Needed: 4,000 shafts a year for the ball feeder of a table tennis robot. The shaft turns at up to 31 rpm and carries three things.

Measured from the shaft's middle:

- Middle: a soft pickup wheel, 10 mm wide, held by a 2 × 14 mm spring pin through wheel and shaft.
- Both sides: sintered bronze bushes for a 6 mm shaft, with the outer faces of their flanges at ±30.
- Right end: a gear hub, 10 mm long. Left end: a stirrer hub of the same length. Both bores have a flat 2.55 mm from the axis. Each hub is kept on by a 9 mm washer and an M3 × 5 screw.
- The whole must keep 0.5 mm of end float at each side, however hard the screws are tightened.
- Torque: 0.58 N m at a jam.
- Dusty indoor air, no maintenance.

Sintered bushes want a smooth, round journal that doesn't rust. I start from ground 6 mm bar in stainless 303, which also cuts and taps well. The journals stay as ground. Only the ends are turned and tapped; the flats and the pin hole are milled.

The length sets the float. Flange face at 30, 0.5 mm of float and a 10 mm hub put each end at 40.5, so the shaft is 81 mm long. The washers seat on the shaft's ends, not on the hubs, so tightening the screws can't take up the float.

The flats begin at 30, level with the flanges, so at most the 0.5 mm of float brings them into a bush. The M3 threads are 6 mm deep, enough for the screws.

A jam twists the plain bar with 16 × 580 / (π × 6³) = 14 MPa. Even three times that, at the flats and the cross hole, would be little. The 2 mm cross hole in the middle takes the wheel's pin.

The model, in build123d:

```python
"""Feed shaft."""

import math
from build123d import *

BUSH_X = 28
BUSH_FLANGE = 2
END_FLOAT = 0.5
HUB_L = 10
GEAR_X = BUSH_X + BUSH_FLANGE + END_FLOAT
SHAFT_D, SHAFT_FLAT, SHAFT_L, SHAFT_THREAD = 6, 2.5, 2 * (GEAR_X + HUB_L), 6  # the washers seat on its ends, so the screws leave the float as it is
CUT = Mode.SUBTRACT
ALONG_X = Plane.YZ
SIDES = (1, -1)


def outline(*corners):
    """A sketch through corners (x, y), or (x, y, radius) where they are rounded."""
    with BuildSketch() as sketch:
        with BuildLine():
            Polyline([c[:2] for c in corners], close=True)
        make_face()
        for x, y, *radius in corners:
            if radius and radius[0]:
                fillet(sketch.vertices().sort_by_distance((x, y, 0))[0], radius[0])
    return sketch.face()


def oblong(x0, x1, y0, y1, radius=0):
    return outline((x0, y0, radius), (x1, y0, radius), (x1, y1, radius), (x0, y1, radius))


def prism(sketch, start, end, draft=0, on=Plane.XY):
    """The sketch extruded from start to end, narrowing by the draft."""
    solid = Solid.extrude(sketch, (0, 0, abs(end - start)))
    if draft:
        solid = solid.draft([f for f in solid.faces() if abs(f.normal_at().Z) < 0.5], Plane.XY, draft)
    return on.offset(start).location * (solid if end > start else solid.mirror(Plane.XY))


def peg(d, start, end, spot=(0, 0), draft=0, on=Plane.XY):
    """A round of diameter d at start, narrowing by the draft toward end."""
    high = abs(end - start)
    base = Plane(on.from_local_coords((*spot, start)), on.x_dir, on.z_dir * (1 if end > start else -1))
    if draft:
        return Solid.make_cone(d / 2, d / 2 - high * math.tan(math.radians(draft)), high, base)
    return Solid.make_cylinder(d / 2, high, base)


def pocket(sketch, start, end, draft=0, on=Plane.XY):
    add(prism(sketch, start, end, draft, on), mode=CUT)


def holes(d, start, end, spots=((0, 0),), draft=0, on=Plane.XY):
    add([peg(d, start, end, spot, draft, on) for spot in spots], mode=CUT)


end = SHAFT_L / 2
with BuildPart() as part:
    Cylinder(SHAFT_D / 2, SHAFT_L)
    chamfer(part.edges().filter_by(GeomType.CIRCLE), 0.4)
    for side in SIDES:
        pocket(oblong(SHAFT_FLAT, SHAFT_D, -SHAFT_D, SHAFT_D), side * (GEAR_X - END_FLOAT), side * end)
        holes(3, side * end, side * (end - SHAFT_THREAD))
        holes(2.5, side * end, side * (end - SHAFT_THREAD - 2))
    holes(2, -SHAFT_D, SHAFT_D, on=ALONG_X)

result = part.part
```
